Swinging a prosthetic thumb sideways takes up to 0.5 N m at 60° a second, and the thumb must stay where it is put with the motor off. This part does it by driving a bronze sector, 5 mm thick with teeth of module 0.5 and 54 to the full circle, from a 2.5 mm steel shaft that turns at 540 rpm, 17 mm from the sector's axis and square to it; it is fixed to that shaft in a pocket 9.2 mm long and 8.8 mm wide with corners rounded to 1.6 mm, greased for life, and 12 are needed a year.

At 540 rpm, 60° a second asks for a ratio of 54, so the worm has a single thread. The sector's pitch radius is 13.5 mm, which leaves 3.5 mm of the 17 mm distance: a pitch diameter of 7 mm.

That sets the lead angle at 4.1°. The pair holds by itself as long as friction stays above about 0.07, which greased steel on bronze normally gives.

I turn it from 42CrMo4 and cut the groove as a thread with a lead of 1.57 mm. Steel suits the worm, since its short thread meets every tooth of the softer sector. The load is small: 0.5 N m on 13.5 mm make 37 N.

Outside it measures 8 mm and is 9 mm long, with 1.2 mm chamfers. The thrust pushes it against the end wall, 0.1 mm away, and the end face, 5.6 mm across, lies flat there, just between the rounded corners. With 0.8 mm chamfers the face would be 6.4 mm across, and its rim would meet a corner 0.05 mm too soon and scrape. Full thread remains over 6.6 mm, and the teeth touch along less than 3 mm of it. The bore is 0.02 mm under the shaft for a press fit, and 1.6 mm of steel remain below the groove.

The model, in FreeCAD:

```python
"""Thumb worm."""

import math
import FreeCAD as App
import Part
from FreeCAD import Vector

TIGHT = 0.02  # interference of a press fit
WORM_MODULE = 0.5
WORM_D = 7
WORM_L = 9
WORM_CHAMFER = 1.2  # keeps the end faces off the pocket's rounded corners
WORM_SHAFT_D = 2.5


def tube(d, bore, z0, z1, lead=0.0):
    """A ring about z, with chamfers outside."""
    body = Part.makeCylinder(d / 2, z1 - z0, Vector(0, 0, z0))
    if lead:
        body = body.makeChamfer(lead, [e for e in body.Edges if isinstance(e.Curve, Part.Circle)])
    return body.cut(Part.makeCylinder(bore / 2, z1 - z0, Vector(0, 0, z0)))


WORM_LEAD = math.pi * WORM_MODULE

tip, root, flank = WORM_D / 2 + WORM_MODULE + 0.2, WORM_D / 2 - 1.25 * WORM_MODULE, math.tan(math.radians(20))
half = lambda r: WORM_LEAD / 4 + (r - WORM_D / 2) * flank
profile = Part.makePolygon([
    Vector(root, 0, -half(root)),
    Vector(tip, 0, -half(tip)),
    Vector(tip, 0, half(tip)),
    Vector(root, 0, half(root)),
    Vector(root, 0, -half(root)),
])
helix = Part.Wire(Part.makeHelix(WORM_LEAD, WORM_LEAD, WORM_D / 2).Edges)
groove = helix.makePipeShell([profile], True, True)

worm = tube(WORM_D + 2 * WORM_MODULE, WORM_SHAFT_D - TIGHT, -WORM_L / 2, WORM_L / 2, WORM_CHAMFER)
for k in range(-4, 4):
    worm = worm.cut(groove.translated(Vector(0, 0, k * WORM_LEAD)))

result = worm
Part.show(result)
```
